A hub motor's stator core is 18.2 mm long and built from 52 of these sheets, so 1,040,000 are needed a year. Each is bonded to a round seat of 29.95 mm with one cast groove, 3.25 mm wide and 1.4 mm deep at one end of the core and widening to 3.9 mm and 1.7 mm at the other, and runs inside a ring of 20 magnets whose inner faces lie 33.3 mm from the axis. It must give 18 equal teeth, each carrying 0.128 mWb at up to 50 Hz and a coil of 55 turns of 0.59 mm wire laid in through the slot's mouth, and must pass on its share of 4.5 N m.

Over a million sheets a year pay for a progressive die. I take M270-35A, 0.35 mm thick, bought with a bonding varnish, so the stack needs no rivets or welds.

The outside is 65.8 mm, which leaves an air gap of 0.4 mm. A tooth 3.9 mm wide runs at 0.128 mWb/(3.9 × 18.2 mm²) = 1.8 T. The yoke carries half of that flux and is 2.2 mm deep at its flats, or 1.6 T. Wider teeth would take room from the copper.

The slot mouth is 2.4 mm, four times the wire. The shoes beside it spread the tooth's flux and hold the coil in.

A key 3 mm wide stands 1.2 mm into the 30 mm bore. It has play in its groove and only sets the core's angle; the bond to the seat carries the torque. At 15 mm radius, 4.5 N m is 300 N, or about 6 N a sheet, which is under 0.2 MPa on the 32 mm² of its bore. The slot's inner corners are rounded to 0.2 mm for the punch.

The part in build123d (millimetres):

```python
"""Lamination."""

import math
from build123d import *

SLOTS = 18
SHEET_T = 0.35
CORE_D, CORE_BORE = 65.8, 30
TOOTH_W = 3.9
TOOTH_ROOT, TOOTH_NECK = 17.2, 31.75  # from the axis to the yoke's flat and to the shoe
SLOT_MOUTH = 2.4
PUNCH_R = 0.2
KEY_W, KEY_H = 3, 1.2
TOOTH_PITCH = 360 / SLOTS

with BuildPart() as sheet:
    with BuildSketch() as outline:
        Circle(CORE_D / 2)
        RegularPolygon(TOOTH_NECK, SLOTS, major_radius=False, rotation=TOOTH_PITCH / 2, mode=Mode.SUBTRACT)
        with PolarLocations(TOOTH_NECK, SLOTS, TOOTH_PITCH / 2):
            Rectangle(CORE_D - CORE_BORE, SLOT_MOUTH, mode=Mode.SUBTRACT)
        RegularPolygon(TOOTH_ROOT, SLOTS, major_radius=False, rotation=TOOTH_PITCH / 2)
        with PolarLocations(TOOTH_ROOT, SLOTS):
            Rectangle(TOOTH_NECK - TOOTH_ROOT, TOOTH_W, align=(Align.MIN, Align.CENTER))
        Circle(CORE_BORE / 2, mode=Mode.SUBTRACT)
        with Locations((CORE_BORE / 2, 0)):
            Rectangle(2 * KEY_H, KEY_W)
        fillet([v for v in outline.vertices() if TOOTH_ROOT < math.hypot(v.X, v.Y) < math.hypot(TOOTH_NECK, TOOTH_W)], PUNCH_R)
    extrude(amount=SHEET_T)

result = sheet.part
```
